This link turns in a fork at a palletizing robot's elbow, carries a 35 kg wrist and a 100 kg load at its front, and is held at its angle by a rod at its tail, which brings up to 7,840 N m as a pull of 56 kN at 24° to the tail. From the elbow axis, where two 55 × 100 × 22.75 taper bearings and 70 × 100 × 10 seals sit between ears 164 apart, the wrist axis lies 880 ahead with two 40 × 68 × 19 bearings and 50 × 68 × 8 seals, between ears as far apart, and the rod's pin lies 345 away at 171°, through a rod eye 66 wide and 52 mm bores under caps with 76 spigots. Six cables and hoses enter from below near the elbow, two of them end at a side panel of 166 × 108 and four leave on top near the wrist through a 50 mm plug; every kilogram loads the shoulder motor, and 300 are made a year.

Weight counts here, so I choose A356 aluminium, sand-cast on its side round a core. Iron with the same walls would weigh over two and a half times as much.

The body is a box with 10 mm walls. Some 320 ahead of the elbow, 5.0 kN m is left of the peak, and the section of 158 × 144 sees about 20 MPa. Corners elsewhere are estimated at up to 119 MPa, more than the alloy bears as cast, so it is treated to T6 before machining.

Elbow and wrist eyes are 156 wide, which leaves 4 mm to each ear. The tail is a fork, 74 inside and 132 outside, so the rod pulls in the middle plane. Two windows of 122 × 64 in the left wall hold the core during pouring and later let a hand reach the harness. Toward the wrist the side walls thicken inward by 1 in 4 into a solid nose, so that the metal feeds.

The model, in build123d:

```python
"""Forearm. The origin lies on the elbow axis, midway between the ears; X runs to the wrist, Y up and Z to the robot's right, so the left wall is at -Z."""

import math
from collections import namedtuple
from functools import cache
from build123d import *

FORE = 880
TAIL, TAIL_ANGLE = 345, 171  # from the elbow axis to the rod's pin; the tail's angle to the forearm's line
DRAFT, STOCK, LEAD_IN, PAD_CORNER = 1.5, 3, 0.5, 8
EDGE_BREAK, CAST_BEVEL, CAST_ROUND = 0.5, 1.5, 2  # on a cut edge; what facing leaves of the bevel that is cast round a face; on an edge that stays as cast
CUP_FIT = 0.05
PITCH = {3: 0.5, 4: 0.7, 5: 0.8, 6: 1, 8: 1.25, 10: 1.5, 12: 1.75, 16: 2, 20: 2.5, 24: 3}
TAP_DRILL = {3: 2.5, 4: 3.3, 5: 4.2, 6: 5, 8: 6.8, 10: 8.5, 12: 10.2, 16: 14, 20: 17.5, 24: 21}
CLEAR = {3: 3.4, 4: 4.5, 5: 5.5, 6: 6.6, 8: 9, 10: 11, 12: 13.5, 16: 17.5, 20: 22, 24: 25}
SUNK_HEAD = 2.24  # ISO 10642 countersink, times the thread
TOOLING = 6.6  # holes that hold a casting down on the machine


def polar(radius, angle):
    return radius * math.cos(math.radians(angle)), radius * math.sin(math.radians(angle))


def circle(diameter, count, start=0):
    return [polar(diameter / 2, start + 360 * k / count) for k in range(count)]


def corners(long, wide):
    return [(sx * long / 2, sy * wide / 2) for sx, sy in ((1, 1), (-1, 1), (-1, -1), (1, -1))]


TAIL_PIN = polar(TAIL, TAIL_ANGLE)
Taper = namedtuple("Taper", "name bore od width cone cup corner roller count angle lean apex reach grams")  # ISO 355
Seal = namedtuple("Seal", "shaft od width")  # ISO 6194
Nut = namedtuple("Nut", "name d pitch od height")  # ISO 2982
Pivot = namedtuple("Pivot", "bearing seal nut eye")  # eye: half the width of the link that holds the bearings
Cap = namedtuple("Cap", "d thick spigot screw screw_length pcd count")
B32005 = Taper("32005", 25, 47, 15, 15, 11.5, 0.6, 5.2, 19, 16, 14, -65.17, 74.43, (36, 74))
B32008 = Taper("32008", 40, 68, 19, 19, 14.5, 1, 6.6, 22, 13.86, 12.36, -114.3, 126.16, (89, 181))
B30211 = Taper("30211", 55, 100, 22.75, 21, 18, 1.5, 10.6, 20, 14.93, 13.15, -154.25, 170.34, (240, 470))
ELBOW_PIVOT = Pivot(B30211, Seal(70, 100, 10), Nut("KM 11", 55, 2, 75, 11), 78)
WRIST_PIVOT = Pivot(B32008, Seal(50, 68, 8), Nut("KM 8", 40, 1.5, 58, 9), 78)
ROD_PIVOT = WRIST_PIVOT._replace(eye=33)
LINK_PIVOT = Pivot(B32005, Seal(35, 47, 7), Nut("KM 5", 25, 1.5, 38, 7), 25)
ABUTMENTS, CAGE_ROOM = {B32005: 41, B32008: 61}, 4  # the bore of the shoulder behind an outer ring, and its depth: Da and Ca of these bearings
FORK_GAP = 4  # between an eye and each ear of its fork
ROD_EAR = 66
PIN_FLANGE, PIN_SINK, NUT_SINK = 6, 2.5, 5  # a pin's flange; how far flange and nut lie under the ear's face
PIN_STEP = 2
ELBOW_CAP = Cap(156, 8, 94, 6, 16, 130, 6)
PIVOT_CAP = Cap(108, 8, 76, 5, 16, 92, 4)
PORT_D = 50
WALL = 10
FORK_R = 59
FORE_ROWS = [(-340, 2, 106, -58, 58, 14), (-220, 14, 146, -67, 67, 16), (-90, -6, 182, -72, 72, 16), (40, -30, 188, -72, 72, 16), (170, 20, 190, -72, 72, 16),
             (320, 32, 190, -72, 72, 16), (480, 32, 192, -72, 72, 16), (625, 4, 148, -72, 72, 16), (700, -8, 113, -65, 65, 16), (790, -32, 78, -59, 59, 16),
             (FORE, -50, 52, -60, 60, 16)]
HUB_R, NOSE_R, COVER_FACE, COVER, COVER_WINDOW = 74, 58, 75, (166, 108), (122, 64)
COVERS = [(200, 108, 0), (556, 91, -13)]  # middle and slant of the two windows
COVER_SCREWS = corners(146, 88)
WINDOW_TOOLING = [(-42, 0), (42, 0)]  # in the far wall, behind each window
FORE_INLET, FORE_CLAMP = (156, 6, 156, 90, 26), (390, 101)  # the harness comes in under the arm: middle, size, half width; its clamp
FORE_HOLLOW, NOSE_TAPER = (-262, 818), (38, 4)  # the core's ends; its half width at the nose, toward which the walls thicken by 1 in 4
FORE_OUTLET, OUTLET_SLANT = (797, 75), 70  # the cable port on top of the nose
FORE_FIXINGS, TOP_SCREWS = [(423, 146), (423, 66), (-220, 82)], (-65, 12)  # threads for the user's hoses; those on top are closed by screws
CLAMP_PAD = 14
CLAMP_SCREW = 8
SLOPE, BOTH = math.tan(math.radians(DRAFT)), (-1, 1)
Cut = namedtuple("Cut", "kind name face points d depth lead mouth", defaults=[(LEAD_IN, 45), 0])


def side(x, y, z, out=None, turn=0):
    """The plane of a face that looks along Z, away from the arm's middle unless out says otherwise."""
    return Plane((x, y, z), x_dir=(*polar(1, turn), 0), z_dir=(0, 0, out or math.copysign(1, z)))


def level(x, y, z, out):
    """The plane of a face that looks up (1) or down (-1) in the arm's frame."""
    return Plane((x, y, z), x_dir=(1, 0, 0), z_dir=(0, out, 0))


def faced(name, face, d, high=8, points=((0, 0),)):
    """A round face, cleared of what stands up to high above it."""
    return Cut("face", name, face, points, d, high)


def planed(name, face, size, high=8):
    """A pad, planed all over."""
    return Cut("plane", name, face, [(0, 0)], size, high)


def bored(name, face, d, depth, points=((0, 0),)):
    return Cut("bore", name, face, points, d, depth)


def seat(name, face, d, depth, lead=(LEAD_IN, 45)):
    """A finished bore, IT7, with a lead-in."""
    return Cut("seat", name, face, [(0, 0)], d, depth, lead)


def drilled(name, face, points, d, depth):
    return Cut("drill", name, face, points, d, depth)


def sunk(name, face, points, screw, depth):
    """Holes for countersunk screws."""
    return Cut("sink", name, face, points, screw, depth)


def tapped(name, face, points, d, depth):
    return Cut("tap", name, face, points, d, depth)


def eased(cut, d=0):
    """Holes whose rims, or those of their counterbores of diameter d, are broken by a countersink."""
    return cut._replace(mouth=(d or cut.d) + 2 * EDGE_BREAK)


def pilot_depth(cut):
    """Depth of the drilled hole under a thread or a reamed hole."""
    return cut.depth + (3 * PITCH[cut.d] if cut.kind == "tap" else 0.3)


def pilot_size(cut):
    return TAP_DRILL[cut.d] if cut.kind == "tap" else round(cut.d - 0.2, 1)


def point_length(d):
    return d / 2 / math.tan(math.radians(59))


def turned(*outline):
    """A solid of revolution about Z from (radius, z) corners; a third number rounds that corner."""
    with BuildPart() as body:
        revolve(Plane.XZ * shape(*outline), axis=Axis.Z)
    return body.part


def shape(*outline):
    """A sketch from (x, y) corners; a third number rounds that corner."""
    with BuildSketch() as sketch:
        points = [p[:2] for p in outline]
        Polygon(*points[::1 if sum(a[0] * b[1] - a[1] * b[0] for a, b in zip(points, points[1:] + points[:1])) > 0 else -1], align=None)
        for x, y, radius in (p for p in outline if len(p) > 2):
            fillet(sketch.vertices().sort_by_distance((x, y, 0))[0], radius)
    return sketch.sketch


def oblong(long, wide, corner):
    with BuildSketch() as sketch:
        RectangleRounded(long, wide, corner)
    return sketch.sketch


def cutter(cut):
    """The room that one machined feature leaves, hanging from its face."""
    if cut.kind == "plane":
        return slab(oblong(*cut.d, PAD_CORNER), 0, cut.depth, draft=0)
    if cut.kind == "groove":
        long, wide, corner, width = cut.d
        return slab(oblong(long + width, wide + width, corner + width / 2) - oblong(long - width, wide - width, corner - width / 2), -cut.depth, 0, draft=0)
    r, deep, over = cut.d / 2, -cut.depth, 0.5
    if cut.kind == "face":
        return turned((0, 0), (r, 0), (r, cut.depth), (0, cut.depth))
    if cut.kind == "bore":
        return turned((0, over), (r, over), (r, deep), (0, deep))
    if cut.kind == "seat":
        wide, angle = cut.lead
        return turned((0, 0), (r + wide, 0), (r, -wide / math.tan(math.radians(angle))), (r, deep), (0, deep))
    if cut.kind == "sink":
        hole, head = CLEAR[cut.d] / 2, SUNK_HEAD * r
        return turned((0, 1), (head + 1, 1), (hole, hole - head), (hole, deep), (0, deep - point_length(2 * hole)))
    mouth = [(0, 1.5), (cut.mouth / 2 + 1.5, 1.5), (r, r - cut.mouth / 2)] if cut.mouth else [(0, over), (r, over)]
    if cut.kind == "drill":
        return turned(*mouth, (r, deep), (0, deep - point_length(cut.d)))
    core, floor = pilot_size(cut) / 2, -pilot_depth(cut)
    return turned(*mouth, (r, deep), (core, deep), (core, floor), (0, floor - point_length(2 * core)))


def machine(cuts):
    """Takes the machined features off the part that is being built."""
    groups = [[cut] for cut in cuts if cut.kind == "plane"] + [[cut for cut in cuts if cut.kind in kinds]
                                                               for kinds in ("face", "bore", "seat", "drill groove sink", "ream tap")]
    for group in filter(None, groups):
        add([cut.face * Pos(x, y) * room for cut in group for room in [cutter(cut)] for x, y in cut.points], mode=Mode.SUBTRACT)


def section(x, y0, y1, z0, z1, corner):
    """A link's outline across X: a box with round corners, whose top and bottom fall away from the parting by the draft."""
    ring = [Vector(x, y, z) for y, z in ((y0, 0), (y0 - z0 * SLOPE, z0), (y1 + z0 * SLOPE, z0), (y1, 0), (y1 - z1 * SLOPE, z1), (y0 + z1 * SLOPE, z1))]
    edges, last = [], ring[0]
    for k in range(1, 7):
        before, here, after = ring[k - 1], ring[k % 6], ring[(k + 1) % 6]
        into, away = ((p - here).normalized() * corner * (k % 3 > 0) for p in (before, after))
        edges.append(Edge.make_line(last, here + into))
        if k % 3:
            edges.append(Edge.make_bezier(here + into, here + into * 0.45, here + away * 0.45, here + away))
        last = here + away
    return Wire(edges)


def row_at(rows, x):
    """The row at x, on curves that pass through the given rows and never overshoot them."""
    rates = [[(v - u) / (b[0] - a[0]) for u, v in zip(a, b)] for a, b in zip(rows, rows[1:])]
    slopes = [rates[0], *([2 * p * q / (p + q) if p * q > 0 else 0 for p, q in zip(a, b)] for a, b in zip(rates, rates[1:])), rates[-1]]
    k = max(0, min(sum(r[0] <= x for r in rows) - 1, len(rows) - 2))
    h = rows[k + 1][0] - rows[k][0]
    t = (x - rows[k][0]) / h
    return [(1 + 2 * t) * (1 - t) ** 2 * a + t * (1 - t) ** 2 * h * p + t * t * (3 - 2 * t) * b + t * t * (t - 1) * h * q
            for a, b, p, q in zip(rows[k], rows[k + 1], slopes[k], slopes[k + 1])]


def limb(rows, wall=0, span=None, step=35):
    """A smooth body along X through rows (x, y0, y1, z0, z1, corner); with wall, the room inside it over a span."""
    start, end = rows[0][0], rows[-1][0]
    count, sections = round((end - start) / step), []
    for k in range(count + 1):
        x = start + (end - start) * k / count
        row, ahead = row_at(rows, x), row_at(rows, x + 1)
        sides = [row[i] + wall * math.hypot(1, ahead[i] - row[i]) * (1 if i % 2 else -1) for i in range(1, 5)]
        sections.append(section(x, *sides, max(row[5] - wall, 8)))
    body = Solid.make_loft(sections)
    return body.split(Plane.YZ.offset(span[0])).split(Plane.YZ.offset(span[1]), Keep.BOTTOM) if span else body


def skin(rows, x, edge):
    """The plane that touches a limb's lower (1) or upper (2) side at x, on the parting."""
    here, rise = row_at(rows, x)[edge], row_at(rows, x + 0.5)[edge] - row_at(rows, x - 0.5)[edge]
    out = 1 if edge == 2 else -1
    return Plane((x, here, 0), x_dir=(1, rise, 0), z_dir=(-out * rise, out, 0))


def barrel(x, y, r, z0, z1, edge=4, parting=0, bevels=(), turn=0):
    """A round boss along Z, r at its thinner end, drafted away from the parting. Its ends are rounded; those that are faced (-1, 1) have a bevel."""
    far, bevel = max(abs(z0 - parting), abs(z1 - parting)), STOCK + CAST_BEVEL
    wide = lambda z: r + (far - abs(z - parting)) * SLOPE
    ridge = [(wide(parting), parting)] if z0 < parting < z1 else []
    low, high = ([(wide(z - way * bevel), z - way * bevel), (wide(z) - bevel, z)][::way] if way in bevels else [(wide(z), z, edge)]
                 for z, way in ((z0, -1), (z1, 1)))
    return Pos(x, y) * Rot(0, 0, turn) * turned((0, z0), *low, *ridge, *high, (0, z1))


def slab(outline, z0, z1, edge=0, parting=0, draft=DRAFT):
    """A sketch drawn out from z0 to z1, drafted away from the parting, with the edges of both faces rounded."""
    with BuildPart() as body:
        start = min(max(parting, z0), z1)
        for z in (z0, z1):
            if z != start:
                extrude(Pos(0, 0, start) * outline, amount=abs(z - start), dir=(0, 0, z - start), taper=draft)
        if edge:
            fillet(body.edges().group_by(Axis.Z)[0] + body.edges().group_by(Axis.Z)[-1], edge)
    return body.part


def raised_pad(outline, root, face, foot=0, draft=DRAFT):
    """A pad from its root to its face, with stock and a bevel there; foot rounds the edge of a root that overhangs."""
    top = face + math.copysign(STOCK, face - root)
    with BuildPart() as body:
        add(slab(outline, *sorted((root, top)), draft=draft))
        chamfer(body.edges().group_by(Axis.Z)[-(face > root)], STOCK + CAST_BEVEL)
        if foot:
            fillet(body.edges().group_by(Axis.Z)[-(face < root)], foot)
    return body.part


def open_up(builder, room, radius=CAST_ROUND):
    """Takes a room off the casting that is being built, and rounds its rim."""
    add(room, mode=Mode.SUBTRACT)
    fillet(builder.edges(Select.NEW), radius)


def cored(x, y, d, half):
    """A cored hole along Z."""
    return Pos(x, y) * turned((0, -half), (d / 2, -half), (d / 2, half), (0, half))


def bearing_back(pivot):
    """From an eye's middle to the back of a bearing's inner ring."""
    return pivot.eye - pivot.seal.width - (3 if pivot is not LINK_PIVOT else 1.5)


def cap_holes(face, cap):
    return tapped("cap screws", face, circle(cap.pcd, cap.count, 90), cap.screw, cap.screw_length - cap.thick + 3)


def eye_cuts(name, pivot, x, y, z=0):
    """An eye with a bearing and a seal at each end, and a shoulder between the outer rings that leaves their cages free and a lip to draw them out by."""
    cuts, bearing = [], pivot.bearing
    for out in (1, -1):
        face, depth = side(x, y, z + out * pivot.eye, out), pivot.eye - bearing_back(pivot) + bearing.width
        cuts += [faced(f"{name} face", face, 2 * bearing.od + 10), seat(f"{name} bearing seat", face, bearing.od - CUP_FIT, depth)]
        if bearing in ABUTMENTS:
            cuts.append(bored(f"{name} shoulder", face.offset(-depth), ABUTMENTS[bearing], CAGE_ROOM))
    return cuts


def fork_cuts(name, pivot, ear, cap, x, y, r):
    """A fork whose left ear grips the pin's head and whose right ear grips the sleeve's, under the nut."""
    cuts = []
    for out, sink in ((-1, PIN_SINK + PIN_FLANGE), (1, NUT_SINK + pivot.nut.height + 2)):
        face = side(x, y, out * ear)
        cuts += [faced(f"{name} face", face, 2 * r + 10), bored(f"{name} counterbore", face, cap.spigot, sink),
                 seat(f"{name} bore", face.offset(-sink), pivot.seal.shaft + PIN_STEP, ear - pivot.eye - sink)]
        if cap is not ELBOW_CAP or out < 0:
            cuts.append(cap_holes(face, cap))
    return cuts


def fixings(rows, points, through=WALL + 6):
    """Threads in a limb's left wall."""
    return [eased(tapped("fixings", side(x, y, row_at(rows, x)[3]), [(0, 0)], 8, through)) for x, y in points]


def clamp_pad(face):
    """The flat inside a wall on which a harness clamp stands."""
    return face * slab(oblong(30, 30, 6), -CLAMP_PAD, 0, draft=0)


def tooling(face, points, depth, d=TOOLING):
    return drilled("tooling holes", face, points, d, depth)


FORE_CLAMP_FACE = side(*FORE_CLAMP, row_at(FORE_ROWS, FORE_CLAMP[0])[4])
OUTLET_FACE = Plane(FORE_OUTLET, z_dir=polar(1, OUTLET_SLANT), x_dir=polar(1, OUTLET_SLANT + 90))


def slot(x, y, long, wide, half):
    """A cored way for the harness through a limb's wall."""
    return Pos(x, y) * slab(oblong(long, wide, 14), -half, half, 10, draft=0)


def cover_face(x, y, slant):
    return side(x, y, -COVER_FACE, turn=slant)


def eye_core(pivot, x, y, z=0):
    """The cored hole of an eye: straight, with stock on both bearing seats and on the shoulder between them."""
    r, neck = pivot.bearing.od / 2 - STOCK, pivot.bearing.od / 2 - 5
    return Pos(0, 0, z) * cored(x, y, 2 * min(r, neck), pivot.eye + 20)


def tail_crotch():
    x, y = TAIL_PIN
    return shape((x - 90, y + 100), (x + 62, y + 100), (x + 62, y + 16, 20), (x + 190, y - 56), (x + 190, y - 90), (x - 90, y - 90))


@cache
def forearm_form():
    with BuildPart() as form:
        add(limb(FORE_ROWS))
        add(barrel(*TAIL_PIN, FORK_R, -ROD_EAR - STOCK, ROD_EAR + STOCK, bevels=BOTH))
        add(barrel(0, 0, HUB_R, -ELBOW_PIVOT.eye - STOCK, ELBOW_PIVOT.eye + STOCK, bevels=BOTH))
        add(barrel(FORE, 0, NOSE_R, -WRIST_PIVOT.eye - STOCK, WRIST_PIVOT.eye + STOCK, bevels=BOTH))
        open_up(form, slab(tail_crotch(), -ROD_PIVOT.eye - FORK_GAP, ROD_PIVOT.eye + FORK_GAP, 6, draft=0))
        open_up(form, slot(*FORE_INLET))
        for x, y, slant in COVERS:
            add(Pos(x, y) * Rot(0, 0, slant) * raised_pad(oblong(COVER[0] + 4, COVER[1] + 4, 14), -56, -COVER_FACE))
    return form.part


@cache
def forearm_rooms():
    """The hollow with its windows and its cable port, and the three cored holes."""
    with BuildPart() as hollow:
        (start, end), (half, taper) = FORE_HOLLOW, NOSE_TAPER
        add(limb(FORE_ROWS, WALL, (start, FORE)))
        plan = [(end, half, 6), (end - taper * (100 - half), 100), (start - 10, 100)]
        add(level(0, 0, 0, 1) * slab(shape(*plan, *[(x, -z, *r) for x, z, *r in reversed(plan)]), -100, 250, draft=0), mode=Mode.INTERSECT)
        add(slab(Pos(WALL, WALL) * tail_crotch(), -100, 100, draft=0), mode=Mode.SUBTRACT)
        add(barrel(0, 0, HUB_R - 10, -100, 100), mode=Mode.SUBTRACT)
        for *middle, slant in COVERS:
            frame = Pos(*middle) * Rot(0, 0, slant)
            add(frame * slab(oblong(COVER[0] - 2, COVER[1] - 2, 12), -90, -54, draft=0), mode=Mode.SUBTRACT)
            add(frame * slab(oblong(*COVER_WINDOW, 16), -95, -40, draft=0))
        add(clamp_pad(FORE_CLAMP_FACE), mode=Mode.SUBTRACT)
        add(OUTLET_FACE * cored(0, 0, PORT_D, 50))
    return hollow.part, cored(*TAIL_PIN, ROD_PIVOT.seal.shaft - 2 * STOCK, 90), eye_core(ELBOW_PIVOT, 0, 0), eye_core(WRIST_PIVOT, FORE, 0)


@cache
def forearm_casting():
    with BuildPart() as casting:
        add(forearm_form())
        add(forearm_rooms(), mode=Mode.SUBTRACT)
    return casting.part


TOP_FACES = [skin(FORE_ROWS, x, 2) for x in TOP_SCREWS]
FOREARM_CUTS = [*eye_cuts("elbow", ELBOW_PIVOT, 0, 0), *eye_cuts("wrist", WRIST_PIVOT, FORE, 0),
                sunk("clamp screw", FORE_CLAMP_FACE, [(0, 0)], CLAMP_SCREW, CLAMP_PAD + 1), *fixings(FORE_ROWS, FORE_FIXINGS),
                *[tapped("fixings", face, [(0, 0)], 8, WALL + 6) for face in TOP_FACES],
                *fork_cuts("tail", ROD_PIVOT, ROD_EAR, PIVOT_CAP, *TAIL_PIN, FORK_R),
                *[cut for place in COVERS for cut in (planed("cover face", cover_face(*place), (COVER[0] + 8, COVER[1] + 8)),
                                                      tapped("cover screws", cover_face(*place), COVER_SCREWS, 6, 12),
                                                      eased(tooling(side(*place[:2], FORE_CLAMP_FACE.origin.Z, turn=place[2]), WINDOW_TOOLING, WALL + 7)))]]

with BuildPart() as arm:
    add(forearm_casting())
    machine(FOREARM_CUTS)

result = arm.part
```
